- Long middle piece of the shaft that makes two conveyor belts, 2,740 mm apart, run exactly together.
- A gearmotor near one end drives its own belt directly; this piece passes on the other belt's half, 100 N·m, at 57 rpm.
- At each end it enters a sleeve coupling: bore 25.05 mm, 80 mm long, centred 990 mm from the shaft's middle. The next shaft piece starts at that same plane.
- Each coupling holds it with an 8 mm cross pin, 970 mm from the middle.
- The belt pulleys have a pitch radius of 51 mm. One belt may lag the other by 5 mm at most.
- Humid greenhouse air, open to splashes.
- 12 a year.

Stiffness in twist matters more than strength here. A solid 25 mm bar fills the coupling's bore and turns by 100 N·m x 1,978 mm / (80,000 MPa x 38,350 mm⁴) = 0.064 rad. At the pulley that is 3.3 mm of lag, inside the 5 mm allowed.

Stress is low: about 45 MPa of shear at the pin holes, where the section is weakest. C45 bar suits that, and only has to be sawn to length and drilled in a jig. There are no keyways, because the pins carry the torque. Hot-dip zinc protects the long exposed surface. It has to be cleaned off the ends, as the couplings leave only 0.05 mm of play.

The bar is 1,978 mm long, which leaves 1 mm free at each end before the next shaft piece. Saw tolerance therefore can't push the shaft pieces apart. The two 8 mm holes lie in one plane.

CAD program (build123d, mm):

```python
"""Belt link."""

from build123d import *

SMALL_SHAFT_D = 25
SMALL_COUPLING = (40, 80, 8)
BELT_STUB_START = 990
WAYS = {"+x": (1, 0, 0), "-x": (-1, 0, 0), "+y": (0, 1, 0), "-y": (0, -1, 0), "+z": (0, 0, 1), "-z": (0, 0, -1)}
CUT = Mode.SUBTRACT


def across(axis, at):
    return {"x": Plane.YZ.offset(at), "y": Plane.XZ.offset(-at), "z": Plane.XY.offset(at)}[axis]


def rounds(axis, start, end, d, spots=((0, 0),), mode=Mode.ADD):
    with BuildSketch(across(axis, start)) as sketch:
        with Locations(*spots):
            Circle(d / 2)
    extrude(sketch.sketch, end - start, dir=WAYS["+" + axis], mode=mode)


def holes(axis, start, end, d, spots=((0, 0),)):
    rounds(axis, start, end, d, spots, CUT)


d = SMALL_SHAFT_D
half = BELT_STUB_START
coupling = SMALL_COUPLING

with BuildPart() as link:
    rounds("z", 1 - half, half - 1, d)
    holes("x", -d / 2, d / 2, coupling[2], [(0, s * (half - coupling[1] / 4)) for s in (-1, 1)])

result = link.part
```
